- A grip for one lever of one-hand pruning shears. It carries the hook and one end of the opening spring.
- Datum: pivot axis and the hook's rear face; x right, y toward the tips, z forward.
- Hook tang: 5 mm steel plate in front of z = 0, its inner edge through (9, -27) and (14, -50), its outer at x = 24.8. Two M5 screws come from the front, through 5.2 mm holes in the tang, at (17.6, -29.3) and (19, -44.2), reaching z = -8 and -7.
- Lock parts behind the plate: on a ray at -59°, 6.2 wide, out to 26 from the pivot and back to z = -4, moving 4 mm.
- Spring: 14 outside, axis along x at y = -35, z = 0; its end rests at x = 6.5. A buffer inside it has a plug of 6.3 diameter, 2.3 long, and takes 940 N.
- Hand: 90 wide, its middle 110 from the pivot, 300 N at worst.
- Wet, gritty work; must be seen in grass.
- 40,000 a year; the whole tool may weigh 300 g.

A slim solid grip that holds a steel tang without creeping, in a 300 g tool, points to aluminium: 6061-T6, drop forged. The parting is flat at z = 0, with 4° of draft and rounded flanks. Orange powder coat makes it visible.

The tang lies in a milled seat 0.05 mm wider all round, so the walls take the torque before the screws do. The seat and the threads are kept free of powder coat, which at 0.06 mm or more would fill that gap. The screws go into threads tapped through the 9 mm of metal behind, with about 7 mm engaged at least, so no nuts are needed. A notch 5 mm deep clears the lock parts.

The spring sits in a 15 mm pocket that keeps its end from wandering. A 6 mm hole in the pocket's floor grips the buffer's larger plug.

For the hand, a shoulder stands out to x = 29 above the fingers, with a hollow about 1 mm deep beneath it on both faces. The grip thins from 18 mm at the head to about 16 mm at the hand's middle.

CAD program (FreeCAD, mm):

```python
"""Hook handle."""

import math
import FreeCAD as App
import Part
from FreeCAD import Vector


def polar(radius, angle, aside=0):
    """The point at radius along a ray, and aside to the left of it."""
    c, s = math.cos(math.radians(angle)), math.sin(math.radians(angle))
    return radius * c - aside * s, radius * s + aside * c


LOCK_ANGLE = -59
NOTCH_W, NOTCH_DEPTH, NOTCH_FROM, NOTCH_TO = 10, 5, 16, 22  # room for the lock parts
THREAD = 5
HOOK_SCREWS = [polar(34.2, LOCK_ANGLE), (19, -44.2)]
HOOK_WAIST = (-2.8, -14.4)
HOOK_TANG = [(9, -27.5, 20), (14.2, -50, 6), (24.8, -50, 5.4)]
HOOK_SIDE = HOOK_TANG[-1][0]
SLOPE_ANGLE = 30
HANDLE_T, DRAFT = 18, 4
GRIP_FROM, GRIP_TAPER = -56, 0.02  # the grips thin toward their ends
FLANK = [(math.sin(0.15 * k) / math.sin(1.5), (k / 10) ** 2.4) for k in range(11)]  # share of the height, share of the way in
HOOK_HANDLE = [
    (4.5, -22.8, 5.6, -26), (2.2, -26.5, 4.3, -28), (0.8, -36, 3, -36), (-0.1, -51, 2.1, -51), (-0.7, -66.5, 1.8, -66.5),
    (0.9, -77.5, 3.3, -77), (4, -88, 6.4, -87.5), (4.9, -104, 7.4, -104), (4.8, -123, 7.3, -123), (3.2, -140, 5.9, -140),
    (2.7, -148.5, 5.6, -147), (4.3, -153.7, 6.3, -150.8), (7.5, -155.6, 7.7, -151.8), (11.2, -151.7, 9.2, -149.5), (14, -143, 10.8, -142.5),
    (16.6, -123.5, 12.3, -123.5), (17.3, -104, 12, -104), (15.3, -85, 9.5, -85), (13.1, -72, 5.8, -72), (12.7, -64, 4.8, -62),
    (15.5, -58, 7.5, -54.8), (21, -54.4, 14, -51.5), (26.6, -51, 21, -49.5), (29, -44, 24, -44), (27, -35, 22.5, -35),
    (22.7, -22.5, 19.8, -27), (19.8, -16.8, 18.3, -24.5), (16.5, -19, 16.3, -25), (12.5, -21.7, 12.5, -26), (8, -23, 8.5, -26)]
SCOOP_AT, SCOOP_RIM, SCOOP_R = (18.5, -65), 14.5, 28  # the finger hollow under the hook handle's shoulder; the same behind
SEAT_PLAY, SEAT_WALL = 0.05, 6  # round the tang, so that the walls take the torque; height of the wall under the hook seat's sloped rim
HOOK_SEAT = [(*HOOK_WAIST, 0), *HOOK_TANG, (HOOK_SIDE, -31.5, 2.5), (38, -31.5, 0), (38, -16, 0)]
SPRING_Y, SPRING_FROM, SPRING_TO = -35, -10, 6.5
POCKET_D, PLUG_HOLE, PLUG_DEPTH = 15, 6, 2.5


def outline(corners, play, z=0):
    """A wire at height z from counterclockwise corners (x, y, radius), wider all round by play."""
    points = [Vector(x, y, z) for x, y, _ in corners]
    bends = []
    for i, (_, _, radius) in enumerate(corners):
        before = (points[i] - points[i - 1]).normalize()
        after = (points[(i + 1) % len(points)] - points[i]).normalize()
        along = before + after
        cosine, sine = before.dot(after), before.cross(after).z
        corner = points[i] + Vector(along.y, -along.x, 0) * (play / (1 + cosine))
        if radius:
            r = radius + math.copysign(play, sine)
            reach = r * abs(sine) / (1 + cosine)
            middle = corner + (after - before).normalize() * (math.hypot(reach, r) - r)
            bends.append((corner - before * reach, middle, corner + after * reach))
        else:
            bends.append((corner,))
    edges = []
    for bend, following in zip(bends, bends[1:] + bends[:1]):
        if len(bend) == 3:
            edges.append(Part.Arc(*bend).toShape())
        edges.append(Part.LineSegment(bend[-1], following[0]).toShape())
    return Part.Wire(edges)


def flared(corners, play, bottom, top):
    """A pocket with sloped walls, which has that outline as its floor."""
    spread = (top - bottom) * math.tan(math.radians(SLOPE_ANGLE))
    return Part.makeLoft([outline(corners, play, bottom), outline(corners, play + spread, top)], True, True)


def spline(points, params, start, end):
    """A cubic spline through points at params, with start and end as its end derivatives."""
    t = [params[0]] * 3 + list(params) + [params[-1]] * 3
    second = points[0] + start * ((params[1] - params[0]) / 3)
    pole = points[-1] - end * ((params[-1] - params[-2]) / 3)
    # each inner point ties three neighbouring poles: eliminate forward, then substitute back
    f, g = 0, second
    steps = []
    for k in range(1, len(points) - 1):
        j = k + 3
        span = t[j + 1] - t[j - 1]
        a = (t[j + 1] - t[j]) ** 2 / ((t[j + 1] - t[j - 2]) * span)
        c = (t[j] - t[j - 1]) ** 2 / ((t[j + 2] - t[j - 1]) * span)
        pivot = 1 - a - c - a * f
        f, g = c / pivot, (points[k] - g * a) * (1 / pivot)
        steps.append((f, g))
    poles = [points[-1], pole]
    for f, g in reversed(steps):
        pole = g - pole * f
        poles.append(pole)
    poles += [second, points[0]]
    poles.reverse()
    curve = Part.BSplineCurve()
    curve.buildFromPolesMultsKnots(poles, [4] + [1] * (len(points) - 2) + [4], list(params), False, 3)
    return curve.toShape()


def forging(points):
    """A handle as forged: drafted, rounded flanks rise both ways from the parting line to the crowns."""
    run = [0.0]
    for a, b in zip(points, points[1:] + points[:1]):
        run.append(run[-1] + math.dist(a[:2], b[:2]))
    tail = points.index(min(points, key=lambda p: p[1]))
    levels = []
    for rise, share in FLANK:
        ring = []
        for x, y, crown_x, crown_y in points:
            inward = Vector(crown_x - x, crown_y - y, 0)
            lean = HANDLE_T / 2 * math.tan(math.radians(DRAFT)) / inward.Length
            p = Vector(x, y, 0) + inward * (lean * rise + (1 - lean) * share)
            ring.append(Vector(p.x, p.y, rise * (HANDLE_T / 2 + GRIP_TAPER * (p.y - GRIP_FROM))))
        nose_way, tail_way = (ring[i + 1] - ring[i - 1] for i in (0, tail))
        levels.append(Part.Wire([
            spline(ring[:tail + 1], run[:tail + 1], nose_way * (1 / 8), tail_way * (1 / 7)),
            spline(ring[tail:] + ring[:1], run[tail:], tail_way * (1 / 8), nose_way * (1 / 9))]))
    half = Part.makeLoft(levels, True, False, False, 8)
    half = half.common(Part.makeBox(400, 400, HANDLE_T, Vector(-200, -200, -HANDLE_T / 2)))  # the flat of the head
    return half.fuse(half.mirror(Vector(0, 0, 0), Vector(0, 0, 1)))


def hook_forging():
    scoop_z = HANDLE_T / 2 + math.sqrt(SCOOP_R ** 2 - SCOOP_RIM ** 2)
    body = forging(HOOK_HANDLE)
    for side in (1, -1):
        body = body.cut(Part.makeSphere(SCOOP_R, Vector(*SCOOP_AT, side * scoop_z), Vector(0, 1, 0)))
    return body


seat = Part.Face(outline(HOOK_SEAT, SEAT_PLAY)).extrude(Vector(0, 0, SEAT_WALL))
rim = flared(HOOK_SEAT, SEAT_PLAY, SEAT_WALL, HANDLE_T / 2 + 0.5)

near_left, near_end, near_right, far_right, far_end, far_left = [
    Vector(*polar(radius, LOCK_ANGLE, aside), 0) for radius, aside in (
        (NOTCH_FROM, NOTCH_W / 2), (NOTCH_FROM - NOTCH_W / 2, 0), (NOTCH_FROM, -NOTCH_W / 2),
        (NOTCH_TO, -NOTCH_W / 2), (NOTCH_TO + NOTCH_W / 2, 0), (NOTCH_TO, NOTCH_W / 2))]
notch = Part.Face(Part.Wire([
    Part.Arc(near_left, near_end, near_right).toShape(),
    Part.LineSegment(near_right, far_right).toShape(),
    Part.Arc(far_right, far_end, far_left).toShape(),
    Part.LineSegment(far_left, near_left).toShape(),
])).extrude(Vector(0, 0, -NOTCH_DEPTH))

screws = [Part.makeCylinder(THREAD / 2, 2 * HANDLE_T, Vector(x, y, -HANDLE_T)) for x, y in HOOK_SCREWS]  # tapped through
pocket = Part.makeCylinder(POCKET_D / 2, SPRING_TO - SPRING_FROM, Vector(SPRING_FROM, SPRING_Y, 0), Vector(1, 0, 0))
plug_hole = Part.makeCylinder(PLUG_HOLE / 2, PLUG_DEPTH, Vector(SPRING_TO, SPRING_Y, 0), Vector(1, 0, 0))

handle = hook_forging()
for tool in (seat, rim, notch, *screws, pocket, plug_hole):
    handle = handle.cut(tool)

result = handle
Part.show(result)
```
